Between the two ball bearings of a model car's front wheel, something has to carry the wheel nut's clamp force from one inner ring to the other, about 600 N. The rings are 8.9 mm apart and 5.6 mm across outside, on a 3.99 mm shaft. The outer rings and shields must stay untouched. Round it all is the wheel hub's bore of 7.95 mm, which turns while this part stands still. It is put into the hub before the second bearing and before the shaft, which must then find its way through. The shop makes two a year.

The clamp force would load the balls if it went through the outer rings, so this is a tube that touches the inner rings alone. I turn it from 6061 bar and face it to 8.9 mm.

The bore is 4.1 mm, free on the shaft, with a 0.3 mm lead-in at both ends. A plain tube as thin as the rings would drop to one side in the hub before the shaft arrives. So the middle swells to 7.5 mm, which leaves 0.2 mm all round in the hub and keeps the bore nearly in line. A 1 mm chamfer at each end brings the faces down to 5.5 mm, just inside the ring's edge. Each face keeps about 6.4 mm², so 600 N press with 94 MPa, a third of the alloy's yield.

The part in OpenSCAD (millimetres):

```openscad
// Bearing spacer.

$fn = 96;

LEAD_IN = 0.3;
FRONT_TRACK = 150;
TYRE_W = 33;
WEB_Z = 14;
WEB_T = 2.5;
WEB_TOP = WEB_Z + WEB_T;
FRONT_HUB_Z = 3;
FRONT_RIM_X = (FRONT_TRACK - TYRE_W) / 2;
BEARING_W = 3;
FLANGE_T = 0.6;
SHOULDER_D = 5.5;  // bears on a bearing's inner ring only
HUB_FLOAT = 0.2;  // the outer front bearing's flange stands off the printed hub, whose scatter then can't load the balls
INNER_SEAT_X = FRONT_RIM_X + FRONT_HUB_Z;
OUTER_SEAT_X = FRONT_RIM_X + WEB_TOP + HUB_FLOAT;
// the spacer between the inner rings
TUBE_D = 7.5;
TUBE_BORE = 4.1;
TUBE_X = INNER_SEAT_X + BEARING_W - FLANGE_T;
TUBE_L = OUTER_SEAT_X - BEARING_W + FLANGE_T - TUBE_X;

// The wheel nut clamps both inner rings and this against the stub axle's shoulder; its belly keeps it centred in the hub
module spacer() {
    taper = (TUBE_D - SHOULDER_D) / 2;
    rotate_extrude()
        polygon([
            [TUBE_BORE / 2 + LEAD_IN, 0],
            [SHOULDER_D / 2, 0],
            [TUBE_D / 2, taper],
            [TUBE_D / 2, TUBE_L - taper],
            [SHOULDER_D / 2, TUBE_L],
            [TUBE_BORE / 2 + LEAD_IN, TUBE_L],
            [TUBE_BORE / 2, TUBE_L - LEAD_IN],
            [TUBE_BORE / 2, LEAD_IN]
        ]);
}

spacer();
```
